In a busbar terminal this plate sits between the clamping screw and the cable.

- Conductors: bare copper, 16 to 120 mm², from fine strands to a thick core. They cross a bar 12 mm wide and are pressed on its face.
- Terminal body: two cheeks 18 mm apart guide the plate, and must keep it from turning with the screw.
- Screw: M8, 10 N m, which gives about 6,250 N. It bears on the plate with a shoulder 7.2 mm across.
- A 4 mm spigot on the screw passes through the plate and is riveted over to 5.4 mm. The screw must turn freely in it and lift the plate when undone, and the riveted end must not touch the conductor.
- Every millimetre of thickness is lost to the cable opening.
- Indoors, -25 to +40 °C.
- Needed: 10,000 a year.

The plate must spread a point load over loose strands without bending or being dented by them. It is blanked from C45, drilled, hardened and zinc-plated.

It measures 17.4 x 16 mm. The width leaves 0.3 mm to each cheek, too little for it to turn, and the length covers the whole 12 mm of the bar. The face is flat, so that even thin strands are gripped wherever they lie.

Thickness is a trade against the cable opening, and 4 mm is enough. The worst case is strands spread over the full width. Each half then bends under 3,125 N x (4.35 - 1.9) mm = 7,700 N mm, and about 30 mm³ of section modulus is left beside the hole: some 260 MPa. Hardened C45 bears that with a wide margin.

The hole is 4.2 mm, 0.1 mm clear of the spigot all round. A 90 degree countersink, 6.2 mm wide, takes the riveted end and keeps it 0.3 mm below the face that presses the copper.

The model, in CadQuery:

```python
"""Feed plate."""

import cadquery as cq

inside = 18
PLATE_L, PLATE_PLAY = 16, 0.3
spigot, plate_t = 4, 4
SWIVEL_PLAY, SWIVEL_FLARE, SWIVEL_SUNK = 0.1, 0.7, 0.3  # of the spigot on which a plate is riveted

half, bore = inside / 2 - PLATE_PLAY, spigot / 2 + SWIVEL_PLAY
plate = (
    cq.Workplane("XY")
    .box(2 * half, PLATE_L, plate_t, centered=(True, True, False))
    .edges("|Z")
    .fillet(plate_t / 2)
    .faces("<Z")
    .workplane(origin=(0, 0, 0))
    .cskHole(2 * bore, 2 * (bore + SWIVEL_FLARE + SWIVEL_SUNK), 90)
)

result = plate
```
